- Keeps one propeller of a toy quadcopter off flat walls. The aircraft weighs up to 45 g and hits at 1.5 m/s, which is 0.05 J.
- Datum: the motor's axis and the shoulder at the foot of its tower; 0 degrees points outward.
- Tower: 9.2 mm across, 4.5 high. Two barbs at ±90 degrees, each 24 degrees wide, reach radius 4.85. Their undersides slope at 45 degrees and pass height 2.1 at radius 4.7. Under each barb a window 26 degrees wide cuts the tower back to radius 4.5 and opens the shoulder out to radius 5.1.
- A key on the tower at 180 degrees is 1.4 wide and 1.5 high, out to radius 5.5.
- Propeller: 55 mm across, blades from 6.5 to 9.2 high.
- Walls can come from any direction within 45 degrees either side of outward.
- Room: 47 mm from the axis, 23 mm above the shoulder.
- The user fits and removes it by hand, with the propeller off. Indoor use.
- 800,000 a year.

A guard that bends and springs back suits this better than a stiff one, so it is injection moulded in PA6.

The rail runs at radius 37.8 mm, 9.5 mm clear of the blade tips, and 13.5 mm above the shoulder, over the blades. Its 132 degrees cover the required 90 with some to spare, and balls blunt its ends. Three struts pass under the propeller and curve up to the rail. They widen from 1.7 to 4.3 mm at the collar, where the lever is longest.

Two lands on a 9.4 mm bore centre the collar. A hook on each reaches in to radius 4.55, 0.3 mm under a barb. Between the lands the collar stands 0.35 mm off the tower, so it has room to go oval as the hooks pass. A lug closes it round the key.

I expect it to come off at about 20 N, and to stay bent after about 3 N up or down at the rail. Both are to be tested.

So is the hit. From the rail's outside to the blade tips a wall has 11 mm to go. Stopping 0.05 J in that takes 4.5 N on average, and 9 N at the end if the force grows evenly. I have no sum to show that the struts bear this and spring back, or that they stay clear of the blades as they bend.

The model, in CadQuery:

```python
"""Guard. The motor's axis is z and x points outward. Heights are from the ground under the aircraft, so the tower's shoulder is at z = 26.5."""

import math
import cadquery as cq

SEAM = 22.9
SHELL_BAND = 24.3
BOSS = [(6.8, SEAM), (6.6, SHELL_BAND), (5.5, 26.5)]  # radius, height
TOWER_D = 9.2
KEY_WIDTH, KEY_HEIGHT, KEY_REACH = 1.4, 1.5, 5.5
CLIP_R = 4.85
CLIP_Z = 28.6
PLAY = 0.2  # between mouldings that each hold 0.1
COLLAR_D, COLLAR_BOTTOM, COLLAR_TOP, COLLAR_BORE = 11.2, BOSS[-1][1], 30, TOWER_D + PLAY
LAND_ARC = 100  # two lands of that bore centre the collar; between them it stands off the tower, with room to go oval
HOOK_R, HOOK_ARC = CLIP_R - 0.3, 20  # a hook on each land reaches under a barb
LUG_REACH, LUG_WIDTH = 7, 3.4  # it closes the collar round the tower's key
RAIL_R, RAIL_Z, RAIL_WIDTH, RAIL_HEIGHT, RAIL_ARC, BALL_D = 37.8, 40, 1.5, 2.1, 132, 2.4
STRUT_PITCH, STRUT_WIDTH, STRUT_CROWN, STRUT_KEEL = 55, 1.7, 0.25, 1.05
STRUT_ROOT = 4.4  # a strut's width in plan at the collar
STRUT_Z, STRUT_STRAIGHT, STRUT_BEND = 27.8, 23.4, 13.6
EJECTOR_PADS, EJECTOR_D = (8.4, 22), 2


def strut_section(x, width):
    """A strut's section: a low crown over its widest line and a round keel under it."""
    flank = STRUT_Z - STRUT_KEEL + STRUT_WIDTH / 2
    return (
        cq.Workplane("YZ", origin=(x, 0, 0))
        .moveTo(width / 2, STRUT_Z)
        .ellipseArc(width / 2, STRUT_CROWN, 0, 180)
        .lineTo(-width / 2, flank)
        .ellipseArc(width / 2, STRUT_WIDTH / 2, 180, 360)
        .close()
    )


def key_notch():
    """The room in the guard's collar for the tower's key."""
    return cq.Workplane(origin=(-KEY_REACH - PLAY, 0, COLLAR_BOTTOM)).box(
        2, KEY_WIDTH + PLAY, KEY_HEIGHT + PLAY, centered=(False, True, False)
    )


bend_angle = math.degrees(math.acos(1 - (RAIL_Z - STRUT_Z) / STRUT_BEND))
bend = strut_section(STRUT_STRAIGHT, STRUT_WIDTH).revolve(
    bend_angle, (0, STRUT_Z + STRUT_BEND, 0), (-1, STRUT_Z + STRUT_BEND, 0)
)
straight = cq.Solid.makeLoft(
    [strut_section(COLLAR_D / 2 - 0.6, STRUT_ROOT).val(), strut_section(STRUT_STRAIGHT, STRUT_WIDTH).val()], True
)
pads = (
    cq.Workplane(origin=(0, 0, STRUT_Z - 0.05))
    .pushPoints([(r, 0) for r in EJECTOR_PADS])
    .circle(EJECTOR_D / 2)
    .extrude(-(STRUT_KEEL + 0.15))
)
strut = bend.union(cq.Workplane(obj=straight)).union(pads)

bore, recess = COLLAR_BORE / 2, CLIP_R + PLAY / 2
rail_section = (
    cq.Sketch()
    .push([(RAIL_R, RAIL_Z)])
    .rect(RAIL_WIDTH, RAIL_HEIGHT)
    .reset()
    .vertices()
    .fillet(0.6)
)
guard = (
    cq.Workplane("XZ")
    .placeSketch(rail_section)
    .revolve(RAIL_ARC, (0, 0, 0), (0, 1, 0))
    .rotate((0, 0, 0), (0, 0, 1), -RAIL_ARC / 2)
)
balls = (
    cq.Workplane(origin=(0, 0, RAIL_Z))
    .polarArray(RAIL_R, -RAIL_ARC / 2, RAIL_ARC, 2)
    .sphere(BALL_D / 2)
)
guard = guard.union(balls)
for angle in (-STRUT_PITCH, 0, STRUT_PITCH):
    guard = guard.union(strut.rotate((0, 0, 0), (0, 0, 1), angle))

collar = (
    cq.Workplane(origin=(0, 0, COLLAR_BOTTOM))
    .circle(COLLAR_D / 2)
    .circle(recess)
    .extrude(COLLAR_TOP - COLLAR_BOTTOM)
)
guard = guard.union(collar)
for crest, arc in ((bore, LAND_ARC), (HOOK_R, HOOK_ARC)):
    land = (
        cq.Workplane("XZ")
        .polyline([
            (recess, COLLAR_BOTTOM),
            (recess, CLIP_Z + recess - bore),
            (crest, CLIP_Z + crest - bore),
            (crest, COLLAR_BOTTOM + recess - crest),
        ])
        .close()
        .revolve(arc, (0, 0, 0), (0, 1, 0))
    )
    for middle in (90, 270):
        guard = guard.union(land.rotate((0, 0, 0), (0, 0, 1), middle - arc / 2))

lug = (
    cq.Workplane(origin=(-LUG_REACH, 0, COLLAR_BOTTOM))
    .box(LUG_REACH - recess, LUG_WIDTH, STRUT_Z - COLLAR_BOTTOM, centered=(False, True, False))
    .edges("|Z and <X")
    .fillet(0.8)
)
guard = guard.union(lug).cut(key_notch())

result = guard
```
